- Pivot of a freezer door, one at the bottom and one at the top; 4,000 a year, both the same.
- Datum: the hinge leaf's face away from the door, z toward the door, mm.
- Leaf: z 0 to 4, with an 8 mm hole. The pin must stay fixed in it.
- At the bottom follow a fixed cam (bore 8, z 4 to 14), a plate that turns with the door (bore 8.1, z 14 to 17) and a blind plastic bush in the door (bore 8, z 17 to 32).
- At the top there is only a blind bush, bore 8, z 6 to 33.
- Behind the leaf 10 mm are free.
- The cam carries the door's weight. The pin takes 110 N sideways, when someone presses down on the open door's edge.
- Cold, damp surroundings; wiped with ethanol.

The bottom position is the worse one: the load acts in the middle of the engaged bush, about 19.5 mm from the leaf. On a 7.8 mm journal that is 110 × 19.5 / 46.6 mm³ = 46 MPa, far below what 420 stainless bears. The steel is chosen because condensation would rust a plain pin and roughen the plastic bush.

The pin is turned in one piece. A seat of 8.05 mm presses into the leaf's 8 mm hole over its full 4 mm, and an 11 × 2 mm head sets the depth. The journal is 7.8 mm, so the door turns with 0.2 mm of play.

It reaches 26 mm beyond the leaf. At the bottom that puts 13 mm into the bush and leaves 2 mm before its blind end. A 1 mm chamfer helps to find the bush when the door is hung.

The part in CadQuery (millimetres):

```python
"""Hinge pin."""

import cadquery as cq

HINGE_T = 4
PIN_D = 8
PIN_L = 26

PIN_HEAD, PIN_SEAT, PIN_JOURNAL = (11, 2), PIN_D + 0.05, PIN_D - 0.2

head_d, head_t = PIN_HEAD

pin = (
    cq.Workplane("XY")
    .circle(head_d / 2)
    .extrude(-head_t)
    .faces(">Z")
    .workplane()
    .circle(PIN_SEAT / 2)
    .extrude(HINGE_T)
    .faces(">Z")
    .workplane()
    .circle(PIN_JOURNAL / 2)
    .extrude(PIN_L)
    .faces(">Z")
    .edges()
    .chamfer(1)
)

result = pin
```
